- Job: keep a telescoping bed leg from rattling or scraping in its post.
- The post is a coated steel box tube with a 2 mm wall. The button sits in a 6 mm round hole, 18 mm above the post's open lower end.
- The leg's flat face runs 2 mm from the post's inner face. The button fills that gap but must leave the leg free to slide.
- It is put in by hand from inside the post before the leg, which then comes down from above and must not catch on it.
- Motion: 210 mm of slow sliding, a few times a day, with side pressure when someone leans on the bed.
- Dry, indoors, no grease.
- Sixteen per bed, 32,000 a year.

At 32,000 a year, a part that slides dry and snaps in by hand is a moulding. I choose acetal for its low friction and its spring. The head is 10 mm across and 1.7 mm thick, which leaves the leg 0.3 mm. Its edge slopes from 0.2 mm thick up to a 6 mm flat, so a leg coming down rides up it. The leg has room to lie against the wall, where it would catch on an upright rim of 0.8 mm. A sharp leg could still catch on 0.2 mm, so I ask the leg's designer to break its lower edge by 0.5 mm. That clears the rim even if the head stands 0.15 mm off the wall.

The shank is 5.85 mm for the 6 mm hole. A hollow core and two crossed slits, 2 mm wide, divide it into four fingers about 0.6 mm thick, which bend inward on the way through. Barbs standing 0.15 mm beyond the hole's edge then spring out behind the wall. They only have to hold the button until the leg shuts it in. They start 2.15 mm from the head, which leaves 0.15 mm for the coat on the 2 mm wall. The tip tapers to find the hole.

The fingers are short, so they must be thin and the barb low. Fingers 1 mm thick that bend 0.3 mm inward over 2.15 mm would be strained at their roots by at least 1.5 × 1 × 0.3 / 2.15² = 10%, and acetal stands about 6% once. The wide slits leave each finger narrow, so that with its curve it is only 0.75 mm deep. With the 0.15 mm barb that gives 1.5 × 0.75 × 0.15 / 2.15² = 3.7%, or 5.5% where the coat narrows the hole by 0.15 mm.

The model is in FreeCAD:

```python
"""Guide button. Four barbed fingers snap through the post's wall from inside; the leg rides up the head's slope.

z = 0 is the wall's inner face, and z points outward through the wall.
"""

import FreeCAD as App
import Part
from FreeCAD import Vector

SLIP = 0.15                  # off the shank's diameter, and added to the wall's thickness for its coat
POST = (40, 32, 2)
BUTTON_D = 6
BUTTON_HEAD = 1.7
BUTTON_TIP, BUTTON_BARB, BUTTON_SLIT = 3.8, 0.15, 2  # low barb and wide slits spare the fingers' roots


def turned(*points):
    """A round piece from its half profile (r, z)."""
    outline = [Vector(x, 0, z) for x, z in points]
    face = Part.Face(Part.makePolygon(outline + outline[:1]))
    return face.revolve(Vector(0, 0, 0), Vector(0, 0, 1), 360)


def button_slits():
    length, height = BUTTON_D + 2, BUTTON_TIP + 1
    slit = Part.makeBox(length, BUTTON_SLIT, height, Vector(-length / 2, -BUTTON_SLIT / 2, 0))
    core = Part.makeCone(2.3, 2.4, height + 0.5, Vector(0, 0, -0.5))
    return core.multiFuse([slit, slit.rotated(Vector(0, 0, 0), Vector(0, 0, 1), 90)])


r, barb, wall = (BUTTON_D - SLIP) / 2, BUTTON_D / 2 + BUTTON_BARB, POST[2] + SLIP
button = turned(
    (0, -BUTTON_HEAD), (3, -BUTTON_HEAD), (5, -0.2), (5, 0), (r, 0), (r, wall),
    (barb, wall), (barb, wall + 0.3), (r - 0.2, BUTTON_TIP), (0, BUTTON_TIP),
).cut(button_slits()).removeSplitter()

result = button
Part.show(result)
```
